Two brackets, one each side, hang a 5.5 kg power unit on the front posts of a 19 inch rack; nothing holds its rear.

Datum: the unit's side wall (x outward), its front face (y back) and its mid-height (z).

- Rack screws, up to M6: x 12.55, z ±15.875. The post's face lies behind the bracket.
- The post begins at x 5, and the unit must slide in past it.
- The front panel ends at x 21.3.
- One rack unit of height: 44.45 pitch.
- M4 threads in the side wall: y 30 and 210, z ±10.
- Load on each: 27 N down at y 210, and up to 140 N forward when a plug is pushed in from behind.
- It must be bonded to the unit's earthed steel.
- 8,000 a year, left and right together.

The load asks for a stiff flange in front and a long leg behind. The ear is an angle of 2 mm DC01, made in a progressive die and powder coated, with its screw seats left bare for the earth bond.

The weight gives 5.7 N·m. Taken between the lower screw and the flange's upper edge, it bends the flange to about 95 MPa beside the bend; the forward push adds some 45. That is at the lowest yield expected of DC01, so a load test is due.

The leg is 230 long, so its rear screws sit level with the weight and take its 27 N without a lever. A pan head 3.1 high would reach x 5.1 and foul the post, so the holes are countersunk to 7.6 for flush undercut heads.

The rack slots are 10 x 7, which gives sideways play; a second pair is 8 x 4. Everything is symmetrical about mid-height, so one ear, turned over, serves both sides and needs one die.

The part in OpenSCAD (millimetres):

```openscad
// Ear. The right ear; turned over, it is the left one.

$fn = 96;

WIDTH = 440;
HEIGHT = 43.6;
RACK_W = 482.6;
RACK_HOLES = 465.1;
EAR_T = 2;
EAR_R = 1.5;
EAR_LEG = 230;
EAR_CORNER = 2;
EAR_W = (RACK_W - WIDTH) / 2;
EAR_SLOT_X = (RACK_HOLES - WIDTH) / 2;
EAR_SLOTS = [[10, 7, 31.75], [8, 4, 16.5]]; // length, width and spacing of each pair
EAR_SCREWS = [for (y = [30, 210], z = [-10, 10]) [y, z]]; // their tips stand clear of live wires and copper
EAR_SINK_D = 7.6;
EAR_SINK_HOLE = 5.2;
eps = 0.01;

// Quarter arc of the bend, from angle a to angle b
function bend(r, a, b) = [
    for (i = [0 : $fn / 4])
        let (t = a + (b - a) * i / ($fn / 4))
            [EAR_T + EAR_R + r * cos(t), EAR_T + EAR_R + r * sin(t)]
];

module profile() {
    polygon(concat(
        [[EAR_W, 0], [EAR_W, EAR_T]],
        bend(EAR_R, 270, 180),
        [[EAR_T, EAR_LEG], [0, EAR_LEG]],
        bend(EAR_R + EAR_T, 180, 270)
    ));
}

// What rounding takes off a sheet corner that lies at the origin
module corner_cut() {
    linear_extrude(EAR_T + 2 * eps)
        translate([-EAR_CORNER, -EAR_CORNER])
            difference() {
                square(EAR_CORNER + eps);
                circle(EAR_CORNER);
            }
}

module slot(length, width) {
    linear_extrude(EAR_T + 2 * eps)
        hull()
            for (x = [-1, 1] * (length - width) / 2)
                translate([x, 0]) circle(d = width);
}

// Countersunk at 90 degrees, with its wide end at z = EAR_T
module screw_hole() {
    sink_h = (EAR_SINK_D - EAR_SINK_HOLE) / 2;
    translate([0, 0, -eps])
        cylinder(d = EAR_SINK_HOLE, h = EAR_T + 2 * eps);
    translate([0, 0, EAR_T - sink_h])
        cylinder(d1 = EAR_SINK_HOLE, d2 = EAR_SINK_D + 2 * eps, h = sink_h + eps);
}

module ear() {
    difference() {
        linear_extrude(HEIGHT, center = true) profile();

        for (m = [0, 1])
            mirror([0, 0, m]) {
                translate([EAR_W, EAR_T + eps, HEIGHT / 2])
                    rotate([90, 0, 0]) corner_cut();
                translate([-eps, EAR_LEG, HEIGHT / 2])
                    rotate([90, 0, 90]) corner_cut();
            }

        for (s = EAR_SLOTS, side = [-1, 1])
            translate([EAR_SLOT_X, EAR_T + eps, side * s[2] / 2])
                rotate([90, 0, 0]) slot(s[0], s[1]);

        for (p = EAR_SCREWS)
            translate([0, p[0], p[1]])
                rotate([0, 90, 0]) screw_hole();
    }
}

ear();
```
